A coil pulls this rod forward to shoot a football; it is the magnetic half of the plunger. Five are needed a year, for indoor use.

Datum: the face where it meets the non-magnetic front half, with the plunger at rest. That half is 18 mm across and has an M10 thread 23 mm deep; a 3 mm spring pin crosses the joint 10 mm ahead of the datum.

The coil reaches from 85.5 mm ahead of the datum to 25.5 mm behind it. Its guide has an 18.4 mm bore and ends 39 mm behind the datum. A return spring, 19.4 mm inside, sits on that end and is 130 mm long at rest. It presses on a loose stop ring, 4 mm thick with a 10.5 mm hole, held by an M10 dome nut with 12 mm of thread.

The stroke is 80 mm. There the ring meets a rubber buffer, which stands round the spring and reaches 50 mm back from the guide's end. If the shot misses, the ring sinks 20 mm into it and stops the plunger with 1,900 N. The rod must be held from turning while the joint and nut are tightened.

The rod has to carry magnetic flux and take a hard stop. Mild steel S235 does both and turns easily from bright bar; 8 µm of zinc keeps rust off.

Its diameter is 18 mm, which slides in the 18.4 mm guide and passes inside the spring. Its length follows from the rest position: 39 mm to the guide's end plus 130 mm of spring make 169 mm between shoulders.

The front stud is M10 x 20 and shorter than its hole, so the shoulder seats. A 3 mm hole through it takes the locking pin. It is drilled through both halves together, once they are screwed tight: the thread decides at what angle they stop, and holes drilled beforehand would not meet. The tail stud is M10 x 13: 4 mm for the ring and 9 mm for the nut, which therefore clamps before it bottoms.

On a missed shot the tail stud is in tension. Its weakest place is the 7.9 mm thread relief: 1,900 N on 49 mm² is 39 MPa.

A 5 mm cross hole, 10 mm from the tail shoulder, takes a bar that holds the rod during tightening.

The model, in CadQuery:

```python
"""Iron plunger."""

import cadquery as cq

CHEEK_T = 16
CHEEK_GAP = 112
BUFFER_SINK = 3
BUFFER_L, REAR_BUFFER_L = 35, 50  # a kick that misses sinks 20 into the rear one; the spring has 21 to give
BOBBIN_L = CHEEK_GAP + 2 * (CHEEK_T - BUFFER_SINK)
PLUNGER_D = 18
NYLON_L = 134
STROKE = 80
PLUNGER_THREAD = 10
IRON_STUD = 20
IRON_TAIL = 13
PIN_D = 3
PIN_IN = 10  # the pin's hole is drilled once the two halves are screwed tight
TOMMY_D, TOMMY_IN = 5, 10  # a bar in this hole holds the iron while nose and nut are tightened
SPRING_L = REAR_BUFFER_L + STROKE
IRON_L = BUFFER_L + BOBBIN_L + SPRING_L - NYLON_L
PITCH = {3: 0.5, 4: 0.7, 5: 0.8, 6: 1, 8: 1.25, 10: 1.5}
EDGE = 0.5


def cross_hole(d, z):
    return cq.Workplane("YZ", origin=(0, 0, z)).circle(d / 2).extrude(PLUNGER_D, both=True)


def threaded_end(d, length):
    """From the tip of a thread over its relief to the foot of the shoulder, as (radius, distance from the tip)."""
    root, relief = d / 2 - 0.7 * PITCH[d], 2 * PITCH[d]
    return [(root, 0), (d / 2, d / 2 - root), (d / 2, length - relief), (root, length - relief), (root, length)]


front = [(r, z - IRON_STUD) for r, z in threaded_end(PLUNGER_THREAD, IRON_STUD)] + [(PLUNGER_D / 2 - EDGE, 0), (PLUNGER_D / 2, EDGE)]
tail = [(r, IRON_L + IRON_TAIL - z) for r, z in threaded_end(PLUNGER_THREAD, IRON_TAIL)] + [(PLUNGER_D / 2 - EDGE, IRON_L), (PLUNGER_D / 2, IRON_L - EDGE)]

result = (
    cq.Workplane("XZ")
    .polyline([(0, -IRON_STUD), *front, *reversed(tail), (0, IRON_L + IRON_TAIL)])
    .close()
    .revolve(360, (0, 0, 0), (0, 1, 0))
    .cut(cross_hole(PIN_D, -PIN_IN))
    .cut(cross_hole(TOMMY_D, IRON_L - TOMMY_IN))
)
```
